One shaft carries everything that turns in this servo motor. Stations are mm behind the mounting face.

- Output end: 19 k6, -40 to 0, keyway 6 wide, 3.5 deep, 32 long, M6 centre thread
- Seal, 25 bore: 3 to 10
- Bearing 6005, 25 bore: 15 to 27
- Rotor pack, 25 bore, pressed on: 38 to 129
- Bearing 6203, 17 bore: 157 to 169
- Spacer, 17 bore: to 185; shim, 16 bore: to 185.3
- Brake hub, 16 bore: to 204.4, with a 5 x 5 x 14 key centred at 193
- Lock nut M15 x 1: 204.4 to 209.4, clamping all back to the 6203
- Tachogenerator hub, 12 bore: 210 to 235, set screw at 214
- Coupling, 10 bore: 248 to 256, set screw at 253

Set screws and keys face one way. Peak torque is 22 Nm, the brake adds 4.4 Nm, and a belt pulls 500 N at -20. 2,000 rpm; 3,000 a year.

The order of fitting decides the profile. A 30 mm collar between 27 and 38 is the highest point: the front bearing comes up to it from the output end, the rotor pack from behind. From there the seats only get smaller toward the rear, so each piece from that side slides freely to its own seat. The front bearing does so too: 0 to 13 is ground to 24.95, which still suits the seal, and a cone 1 mm long leads up to the bearing's 25.01. With 25.01 all the way from 0, the bearing would have to be pressed over the seal's track and could score it.

I turn it from quenched and tempered 42CrMo4 and grind the journals between centres. The output keyway is the weak section: on a 15.5 core, the motor's 22 Nm and the brake's 4.4 make 16 × 26,400 / (π × 15.5³) = 36 MPa of shear. At the keyway's inner end, 16 mm from the belt, its 500 N add 32 × 8,000 / (π × 15.5³) = 22 MPa of bending. Together that is √(22² + 3 × 36²) = 66 MPa, which is low for this steel.

The rotor's seat is knurled at 25.04, so it bites into the pack's bore. Behind it a 22 mm neck ends at 157 as the rear bearing's shoulder, against which the nut clamps the stack. A 13.6 relief at 201 gives the threading tool room to run out. Both set screws stand on flats 0.5 deep, so their burrs don't jam the bores.

CAD program (OpenSCAD, mm):

```openscad
// Shaft.

$fn = 96;
eps = 0.01;

PITCH = 1.0;  // M6
DRILL_POINT = 140;
LEAD = 0.5;  // lead-in chamfer
SPIGOT_PLAY = 0.06;  // on the diameter, off the spigot
PRESS = 0.04;  // on the diameter
BEARING_GRIP = 0.01;  // k5
FRONT_BEARING = [25, 47, 12, 32];  // 6005: bore, outside, width, inner ring
FRONT_BEARING_AT = 15;
REAR_BEARING = [17, 40, 12, 24.4];  // 6203
REAR_BEARING_AT = 157;
STACK_AT = 41;
CORE_BORE = 25;
END_PLATE_T = 3;
REAR_BEARING_TO = REAR_BEARING_AT + REAR_BEARING[2];
SPACER_L = 16;
SHIM_AT = REAR_BEARING_TO + SPACER_L;
// DIN 6885 A
KEY_W = 5;
KEY_L = 14;
KEY_DEPTH = 3;
KEY_AT = 193;
NUT_THREAD = 15;
TACHO_HUB_AT = 210;
TACHO_COLLAR_L = 8;
COUPLING_SCREW_BACK = 3;
// DIN 748 k6, centre hole DIN 332 DS M6
OUTPUT_D = 19;
OUTPUT_L = 40;
CENTRE_THREAD = 16;
// DIN 6885, the key comes with the pulley
KEYWAY_W = 6;
KEYWAY_L = 32;
KEYWAY_DEPTH = 3.5;
COLLAR_D = 30;
NECK_D = 22;
HUB_SEAT_D = 16;
TACHO_SEAT_D = 12;
STUB_D = 10;
SHAFT_END = 256;
FLAT_DEPTH = 0.5;
// in front of the lock nut's thread
RELIEF_D = 13.6;
RELIEF_AT = 201;
RELIEF_W = 2.5;
SHAFT_STEPS = [  // diameter, to station
    [OUTPUT_D, 0],
    [FRONT_BEARING[0] - 0.05, FRONT_BEARING_AT - 2],  // the seal's track, which the front bearing passes without touching
    [FRONT_BEARING[0] + BEARING_GRIP, FRONT_BEARING_AT + FRONT_BEARING[2]],
    [COLLAR_D, STACK_AT - END_PLATE_T],
    [CORE_BORE + PRESS, 131],  // straight knurl, whose teeth stand 0.1 higher than drawn
    [NECK_D, REAR_BEARING_AT],
    [REAR_BEARING[0] + BEARING_GRIP, REAR_BEARING_TO - 0.3],
    [REAR_BEARING[0] - SPIGOT_PLAY, SHIM_AT - 1],
    [HUB_SEAT_D - 0.03, RELIEF_AT],
    [NUT_THREAD, TACHO_HUB_AT],
    [TACHO_SEAT_D - 0.03, 235],
    [STUB_D - 0.03, SHAFT_END],
];

FRONT_CENTRE_D = 9.6;
REAR_CENTRE_D = 3.5;
FLAT_L = 6;
CUT_H = 5;
SHAFT_FLATS = [  // radius, from station, length
    [TACHO_SEAT_D / 2 - FLAT_DEPTH, TACHO_HUB_AT + TACHO_COLLAR_L / 2 - FLAT_L / 2, FLAT_L],
    [STUB_D / 2 - FLAT_DEPTH, SHAFT_END - COUPLING_SCREW_BACK - FLAT_L / 2, FLAT_L + eps],  // runs out at the shaft's end
];

// How far a drafted face leans over its length.
function lean(length, degrees) = length * tan(degrees);

// The chamfer on a step that stands above its neighbour.
function edge(r, other) = r - other > 1 ? LEAD : 0.1;

// The shaft's outline from front to rear, as [radius, station].
function shaft_contour() =
    let (last = len(SHAFT_STEPS) - 1)
    [for (k = [0:last])
        let (
            r = SHAFT_STEPS[k][0] / 2,
            before = k > 0 ? SHAFT_STEPS[k - 1][0] / 2 : 0,
            after = k < last ? SHAFT_STEPS[k + 1][0] / 2 : 0,
            start = k > 0 ? SHAFT_STEPS[k - 1][1] : -OUTPUT_L,
            end = SHAFT_STEPS[k][1],
            rise = edge(r, before),
            fall = edge(r, after)
        )
        each concat(
            r > before + 0.2 ? [[r - rise, start], [r, start + rise]] : [[r, r > before ? start + 1 : start]],
            r > after + 0.2 ? [[r, end - fall], [r - fall, end]] : [[r, r > after ? end - 1 : end]]  // a slight step is a cone
        )
    ];

// A blind hole down from z = 0, with the drill's point.
module drilled(d, depth) {
    rotate_extrude()
        polygon([[0, eps], [d / 2, eps], [d / 2, -depth], [0, -depth - lean(d / 2, 90 - DRILL_POINT / 2)]]);
}

// A blind thread down from z = 0, with its core hole.
module tapped(size, thread) {
    drilled(size - PITCH, thread + 2 * PITCH);
    translate([0, 0, -thread])
        cylinder(d = size, h = thread + eps);
}

// A 60 degree centre down from z = 0.
module countersink(d) {
    h = lean(d / 2, 60);
    translate([0, 0, -h])
        cylinder(r1 = 0, r2 = d / 2 * (h + eps) / h, h = h + eps);
}

// A round-ended keyway along the shaft, from radius r outward, centred on station z.
module keyway(length, width, r, z) {
    translate([0, r, z])
        rotate([-90, 0, 0])
            linear_extrude(CUT_H)
                hull()
                    for (s = [-1, 1])
                        translate([0, s * (length - width) / 2])
                            circle(d = width);
}

module turned() {
    rotate_extrude()
        difference() {
            polygon(concat(
                [[0, -OUTPUT_L]],
                shaft_contour(),
                [[REAR_CENTRE_D / 2, SHAFT_END], [0, SHAFT_END - lean(REAR_CENTRE_D / 2, 60)]]
            ));
            translate([RELIEF_D / 2, RELIEF_AT])
                square([(COLLAR_D - RELIEF_D) / 2, RELIEF_W]);
        }
}

module shaft() {
    difference() {
        turned();
        translate([0, 0, -OUTPUT_L])
            rotate([180, 0, 0]) {
                tapped(6, CENTRE_THREAD);
                countersink(FRONT_CENTRE_D);
            }
        keyway(KEYWAY_L, KEYWAY_W, OUTPUT_D / 2 - KEYWAY_DEPTH, -OUTPUT_L / 2);
        keyway(KEY_L, KEY_W, HUB_SEAT_D / 2 - KEY_DEPTH, KEY_AT);
        for (f = SHAFT_FLATS)
            translate([-TACHO_SEAT_D / 2, f[0], f[1]])
                cube([TACHO_SEAT_D, CUT_H, f[2]]);
    }
}

shaft();
```
